Design the cap that closes the cable end of an underwater gearmotor for 400 m of sea, 40 bar. The datum is its joint with the housing: a 60 mm flange with a 46 mm bore that a 1.5 mm lead-in opens to 47 mm, four M4 threads on a 53 mm circle for cap screws 8 mm long, and a 3 mm dowel that stands 2.5 mm out on that circle, midway between two threads.

Inside, plugs and a 32 mm coil of leads need the room from 9 to 3 mm below the joint. In the middle sits a bulkhead connector with a 7/16-20 UNF stem, 12.7 mm long, a 19 mm hexagon and a 13 × 1.5 mm face O-ring. Hirers scrape the drive along rock, and technicians must get the cap off its seals with hand tools. Yearly need: 300.

The connector's stem wants about 13 mm of thread, far more than the plate needs for strength. So the floor is 7 mm thick, and a boss 24 mm across and 6 mm high adds the rest. Its flat end is the land for the face O-ring.

As a plain disc held at 47 mm, the floor sees 1.24 × 4.0 × (23.5 / 7)² = 56 MPa. Even doubled round the port, that is under half of the 240 MPa at which 6061-T6 yields.

A 38 mm recess makes room for the leads and leaves 2.8 mm of wall under the two O-ring grooves of the spigot. Pockets 4.2 mm deep shelter the screw heads.

Two M4 threads go through the plate outside the O-rings. Screws turned into them press on the housing's flange and lift the cap off.

It is turned from bar, milled and hard anodised.

The part in CadQuery (millimetres):

```python
"""Rear cap. Z runs from the plate's outer face into the housing; the joint is at z = CAP_T."""

import math
import cadquery as cq

FLANGE_D = 60
CAP_T = 5.5
EDGE = 0.3  # broken edges
SEAM = 0.2  # the edges where cap and flange meet
LEAD = 0.5  # lead-in chamfers
CORNER_R = 0.5  # turned inside corners
PORT_D = 11.11  # 7/16-20 UNF, the stem of micro circular subsea connectors
PITCH = {3: 0.5, 4: 0.7, 5: 0.8, PORT_D: 1.27}
MOUTH = 0.3  # a tapped hole's countersink, over its thread
POINT = 118  # drill points
SCREWS = 4
RIM_M = 4
RIM_PCD = 53
RIM_CLEAR_D = 4.5
POCKET_W = 8
POCKET_DEEP = 4.2  # the heads lie 0.2 under the outer face
JACKS, JACK_TURN = 2, 135  # M4 threads through the rear cap's plate, where screws push it off its O-rings
JACK_TAP = CAP_T + 2.5 * PITCH[RIM_M]  # right through
DOWEL_SLIP_D, DOWEL_SLIP_DEEP = 3.4, 3
DOWEL_TURN = 45  # midway between two screws
SEAL_BORE_D = 46  # H8
SPIGOT_D = SEAL_BORE_D - 0.15  # the anodising takes 0.09 of this play
SPIGOT_L = 9
SPIGOT_END = CAP_T + SPIGOT_L
ORING_GROOVE_D, ORING_GROOVE_W = 43.6, 2
ORING_GROOVES_AT = (CAP_T + 2, CAP_T + 5.5)  # behind the outer face
REAR_FLOOR, REAR_RECESS_D = 7, 38
PORT_BOSS_D, PORT_BOSS_H = 24, 6


def polar(r, angle):
    return r * math.cos(math.radians(angle)), r * math.sin(math.radians(angle))


def circle_of(pcd, count=SCREWS, start=0):
    return [polar(pcd / 2, start + 360 * k / count) for k in range(count)]


def point_length(d):
    return d / 2 / math.tan(math.radians(POINT / 2))


def turned(*corners):
    """A turned shape, from (diameter, z) corners."""
    section = cq.Workplane("XZ").polyline([(d / 2, z) for d, z in corners]).close()
    return section.revolve(360, (0, 0, 0), (0, 1, 0))


def ring(bore, d, z0, z1):
    return turned((bore, z0), (d, z0), (d, z1), (bore, z1))


def rims(part, *places):
    """The round edges about the axis at each (diameter, z)."""
    return part.edges("%CIRCLE").filter(
        lambda e: any(abs(2 * e.radius() - d) < 1e-4 and abs(e.Center().z - z) < 1e-4 for d, z in places)
    )


def blind_hole(d, deep, core, drilled, mouth=2 * EDGE):
    """A countersunk hole along +Z, tapped or reamed to d, with the drill's point under it."""
    step = [(d, deep), (core, deep)] if core < d else []
    return turned((0, -1), (d + mouth + 2, -1), (d, mouth / 2), *step, (core, drilled), (0, drilled + point_length(core)))


def tapped_hole(m, deep, drilled):
    return blind_hole(m, deep, m - PITCH[m], drilled, MOUTH)


JACK_HOLES = circle_of(RIM_PCD, JACKS, JACK_TURN)

# plate, spigot and boss, with the port and the recess
cap = turned(
    (PORT_D, -PORT_BOSS_H),
    (PORT_BOSS_D, -PORT_BOSS_H),
    (PORT_BOSS_D, 0),
    (FLANGE_D, 0),
    (FLANGE_D, CAP_T),
    (SPIGOT_D, CAP_T),
    (SPIGOT_D, SPIGOT_END),
    (REAR_RECESS_D, SPIGOT_END),
    (REAR_RECESS_D, REAR_FLOOR),
    (PORT_D, REAR_FLOOR),
)
cap = rims(cap, (FLANGE_D, 0)).chamfer(EDGE)
cap = rims(cap, (FLANGE_D, CAP_T)).chamfer(SEAM)
cap = rims(cap, (SPIGOT_D, SPIGOT_END), (REAR_RECESS_D, SPIGOT_END), (PORT_BOSS_D, -PORT_BOSS_H)).chamfer(LEAD)
cap = rims(cap, (PORT_D, -PORT_BOSS_H)).chamfer(MOUTH / 2)
cap = rims(cap, (SPIGOT_D, CAP_T), (REAR_RECESS_D, REAR_FLOOR), (PORT_BOSS_D, 0)).fillet(CORNER_R)

# O-ring grooves
for z in ORING_GROOVES_AT:
    cap = cap.cut(ring(ORING_GROOVE_D, FLANGE_D, z, z + ORING_GROOVE_W))

# screw pockets, open to the rim, and their clearance holes
pockets = (
    cq.Workplane("XY")
    .polarArray(RIM_PCD / 2 + POCKET_W / 2, 0, 360, SCREWS)
    .slot2D(2 * POCKET_W, POCKET_W)
    .extrude(POCKET_DEEP)
)
clearance = cq.Workplane("XY").pushPoints(circle_of(RIM_PCD)).circle(RIM_CLEAR_D / 2).extrude(CAP_T)
cap = cap.cut(pockets).cut(clearance)

# dowel hole, from the joint
dowel = blind_hole(DOWEL_SLIP_D, DOWEL_SLIP_DEEP, DOWEL_SLIP_D, DOWEL_SLIP_DEEP)
cap = cap.cut(dowel.rotate((0, 0, 0), (1, 0, 0), 180).translate((*polar(RIM_PCD / 2, DOWEL_TURN), CAP_T)))

# jack threads
for x, y in JACK_HOLES:
    cap = cap.cut(tapped_hole(RIM_M, JACK_TAP, JACK_TAP + 1).translate((x, y, 0)))

result = cap
```
